A cupboard shelf, 300.5 mm wide and 18 mm thick, stops behind the cabinet's front post and centre stile, and needs an edging that carries it forward between them and hides its raw front edge. With x from the shelf's centre, the post's face is at -132.25 mm and the stile's at +145.25 mm; the closed door's inner face is 24 mm ahead of the shelf, with a screw head about 3 mm proud of it at shelf height; the shelf's edge brings 8 mm dowels at ±85 mm, projecting 11 mm. Its share of the shelf's 15 kg is only about 9 N, but hands and crockery will knock it, and the shelf has to lift in and out freely. We need 2,000 a year, in real wood where it shows.

Solid oak takes knocks better than a veneered edge and can be rounded. I use an 18 x 18 mm strip, the same thickness as the shelf, so both faces run through. It reaches 18 mm forward, which leaves 6 mm to the door's face and about 3 mm to the screw head.

The opening is 277.5 mm wide, and I leave 2 mm at each end, which gives a length of 273.5 mm. Because the opening isn't centred on the shelf, the strip sits 6.5 mm to the right of the shelf's centre, while the dowel holes stay at the shelf's ±85 mm.

Those holes are 12 mm deep and leave 6 mm in front. The strip is sawn, bored and glued on, with long grain along the whole joint. Only the upper front edge is rounded, to 1.5 mm, since that is where hands and plates touch.

The part in CadQuery (millimetres):

```python
"""Shelf lip. It lies between the post and the centre stile."""

import cadquery as cq

WIDTH = 700
BOARD = 18
OVERHANG = 20
POST = 40
STILE = 25  # centre stile and drawer rails
REAR_POST = 20
GAP = 2
OUTER = WIDTH / 2 - OVERHANG  # x of the posts' outer faces
INNER = OUTER - POST  # x of the front posts' inner faces
WALL = OUTER - REAR_POST  # x of the side frames' inner faces
BAY_W = INNER - STILE / 2
BAY_X = (INNER + STILE / 2) / 2
DIVIDER_X = (STILE - BOARD) / 2  # middle of the divider behind the centre stile, their right faces flush
DIVIDER_L = DIVIDER_X - BOARD / 2  # x of its face in the cupboard
FLOOR_X = (DIVIDER_L - WALL) / 2
DOWEL_FACE = (8, 12)
FLOOR_DOWELS = (-85, 85)  # also in the shelf's lip
FRONT_W = BAY_W - 2 * GAP
FRONT_ROUND = 1.5

dowel_holes = (
    cq.Workplane("XZ")
    .pushPoints([(x, 0) for x in FLOOR_DOWELS])
    .circle(DOWEL_FACE[0] / 2)
    .extrude(DOWEL_FACE[1])
)

lip = (
    cq.Workplane("XY")
    .box(FRONT_W, BOARD, BOARD)
    .translate((-BAY_X - FLOOR_X, -BOARD / 2, 0))
    .faces("<Y")
    .edges(">Z")
    .fillet(FRONT_ROUND)
    .cut(dowel_holes)
)

result = lip
```
